- **Job:** two of these pieces, set face to face on a shaft, drive one track of a small robot. They should be identical. Four a year.
- **Track:** 8 mm pitch, 20 links to a turn, round knuckles 4 mm across. Each link has two gaps, 4 mm wide. The line midway between them is called the track's middle here, and the gaps are centred 13 mm either side of it; the links themselves reach 17.5 mm inward of that line and 27.5 mm outward.
- **Shaft:** 7.9 mm thick up to a shoulder 8.5 mm short of the track's middle. Beyond that it is 6.5 mm with two flats 4.6 mm apart, and ends 8.5 mm past the middle.
- **Retention:** an M3 screw in the shaft's end, with a 5.5 mm head 3 mm high and a 7 x 0.5 mm washer. A cap with a 9 mm plug, 2 mm long, covers it.
- **Room:** the hull's bearing ends 15.2 mm from the track's middle.
- **Load:** 1.4 N m if the track jams.

One shape has to serve at both ends of the shaft, and a single recess makes that possible. It is 9 mm wide and 6 mm deep in the outer face. On the inner half it swallows the thick part of the shaft and seats on the shoulder. On the outer half it takes washer, screw head and cap.

Each half is 14.5 mm long, so the hubs meet at the track's middle. The toothed ring is 3 mm thick, with 0.5 mm on each side in the links' gaps. Twenty seats of 2.25 mm radius lie on a pitch radius of 4 / sin 9° = 25.6 mm.

The bore has two flats 4.9 mm apart over 8.5 mm of length, so both halves share the torque. A seat lies on the line square to the flats, which brings the teeth of the two halves level but for the bore's play. That play of 0.3 mm lets each half turn about 3.9° either way, 1.7 mm at the seats, so both are turned the same way, as far as the flats let them, and held there while the screw is tightened.

It is printed solid in ABS, outer face down, with support in the recess, whose floor is a seat and would sag over air; the recess is then reamed for the cap. Ten spokes join ring and hub. The shallow groove and bolt marks are decoration.

The part in CadQuery (millimetres):

```python
"""Sprocket half. Two of these, hub to hub, make a sprocket. A seat lies on X, square to the bore's flats.

The outer face lies on z = 0 and the track's middle on z = 14.5. TRACK_X and SPROCKET_X count from the robot's middle.
"""

import math
import cadquery as cq

SPROCKET_TEETH = 20
SPOKES = 10
LINK_PITCH = 8
TRACK_X = 83.5
PITCH_R = LINK_PITCH / 2 / math.sin(math.pi / SPROCKET_TEETH)
KNUCKLE_R = 2
RING_X, RING_T, SPROCKET_BORE, SPROCKET_RECESS = 13, 3, (6.5, 4.6), (9, 6)  # SPROCKET_BORE: the shaft's diameter and across its two flats; the bore is 0.3 wider
SPROCKET_X = TRACK_X - RING_X - RING_T / 2

hub_l = TRACK_X - SPROCKET_X

seat = (
    cq.Workplane("XY")
    .circle(KNUCKLE_R + 0.25)
    .extrude(RING_T)
    .union(
        cq.Workplane("XY")
        .polyline([(-0.8, -2.1), (1, -2.75), (1, 2.75), (-0.8, 2.1)])
        .close()
        .extrude(RING_T)
    )
    .val()
)
half = (
    cq.Workplane("XY")
    .circle(PITCH_R + 0.6)
    .circle(18)
    .extrude(RING_T)
    .polarArray(PITCH_R, 0, 360, SPROCKET_TEETH)
    .eachpoint(lambda loc: seat.moved(loc), True, "cut")
)
spokes = (
    cq.Workplane("XY")
    .circle(10)
    .extrude(RING_T)
    .polarArray(14, 9, 360, SPOKES)
    .rect(9, 2)
    .extrude(RING_T)
)
half = half.union(spokes).union(cq.Workplane("XY").circle(7).extrude(hub_l))

half = half.cut(cq.Workplane("XY").circle(20.9).circle(20).extrude(0.6))
for r in (22.3, 22.3 - 13.8):  # bolt marks on rim and hub
    half = half.cut(cq.Workplane("XY").polarArray(r, 9, 360, SPOKES).circle(0.7).extrude(0.6))

bore = (
    cq.Workplane("XY")
    .circle(SPROCKET_BORE[0] / 2 + 0.15)
    .extrude(hub_l)
    .intersect(cq.Workplane("XY").rect(SPROCKET_BORE[1] + 0.3, 2 * SPROCKET_BORE[0]).extrude(hub_l))
)
recess = cq.Workplane("XY").circle(SPROCKET_RECESS[0] / 2).extrude(SPROCKET_RECESS[1])

result = half.cut(bore).cut(recess)
```
